Under the cap of the arm's elbow sits a circuit board, and dust and splashes must stay out (IP54). The housing there is a tube, 117 mm outside and 109 mm inside, cut off at a slant of 16°. The cap is held by four M3 screws parallel to the tube's axis, on a 105.8 mm circle, 45° to either side of the line of the slope. Each goes into a boss of 4 mm radius that merges with the tube's wall and has a 4 mm spot face on top. With the screws set, the cap stands 0.8 mm off the rim, measured along the screws. Design what seals that gap. The cap comes off for service and goes back on. 50 a year.

A flat ring of EPDM sheet, 1 mm thick, is squeezed to the gap, which square to the slanted rim is 0.8 x cos 16° = 0.77 mm. These 23% are enough to seal without bowing the cap, and the rubber recovers when the cap comes off.

The rim is slanted, so seen square on it is an ellipse: the circle stretched by 1 / cos 16°, or 4%, along the slope. The gasket follows it at 121.3 x 116.6 mm, 0.2 mm inside the housing's edge so that it doesn't show. Between the ears the band is 3.8 mm wide at its narrowest. At each screw, 3.4 mm is left outside the hole and 2.1 mm between the hole and the ear's inner edge.

Four ears of 4.2 mm radius cover the bosses. Their places are stretched in the same way: 38.9 mm along the slope and 37.4 mm across it. Their 4.2 mm holes clear the spot faces, and 1.5 mm fillets keep the ears from tearing off the ring.

For 50 a year a cutting die isn't worth having, so the laser cuts them.

The model, in CadQuery:

```python
"""Medium gasket."""

import math
import cadquery as cq

RIM_SLOPE = 16
GASKET = 0.8

r = 58.5  # housing
wall = 4
cap_screws = (45, 135, 225, 315)  # angle
cap_circle = r - wall - 1.6

stretch = 1 / math.cos(math.radians(RIM_SLOPE))
inner_x, inner_y = (r - wall) * stretch, r - wall
EAR = 4.2
FILLET = 1.5


def polar(r, angle):
    return r * math.cos(math.radians(angle)), r * math.sin(math.radians(angle))


def ear_fillet(ear, angle, side):
    """Angle on the inner ellipse where the fillet starts, then its start, middle and end at the ear."""
    near, far = angle, angle + side * 20
    for _ in range(60):
        t = (near + far) / 2
        c, s = polar(1, t)
        start = cq.Vector(inner_x * c, inner_y * s)
        centre = start - cq.Vector(c / inner_x, s / inner_y).normalized() * FILLET
        if (centre - ear).Length < EAR + FILLET:
            near = t
        else:
            far = t
    to_ear = (ear - centre).normalized()
    to_rim = (start - centre).normalized()
    middle = centre + (to_ear + to_rim).normalized() * FILLET
    return t, start, middle, centre + to_ear * FILLET


def inner_arc(start, end):
    return cq.Edge.makeEllipse(inner_x, inner_y, angle1=start, angle2=end)


def opening(ears):
    edges = []
    last = 0
    for angle, (x, y) in zip(cap_screws, ears):
        ear = cq.Vector(x, y)
        t1, rim1, middle1, end1 = ear_fillet(ear, angle, -1)
        t2, rim2, middle2, end2 = ear_fillet(ear, angle, 1)
        edges += [
            inner_arc(last, t1),
            cq.Edge.makeThreePointArc(rim1, middle1, end1),
            cq.Edge.makeThreePointArc(end1, ear - ear.normalized() * EAR, end2),
            cq.Edge.makeThreePointArc(end2, middle2, rim2),
        ]
        last = t2
    edges.append(inner_arc(last, 360))
    return cq.Wire.assembleEdges(edges)


# Lies on the slanted rim, so it is longer along x; the cap squeezes it by 23%.
ears = [(x * stretch, y) for x, y in (polar(cap_circle, angle) for angle in cap_screws)]

result = (
    cq.Workplane("XY")
    .ellipse((r - 0.2) * stretch, r - 0.2)
    .pushPoints(ears)
    .circle(2.1)
    .newObject([opening(ears)])
    .toPending()
    .extrude(GASKET + 0.2)
)
```
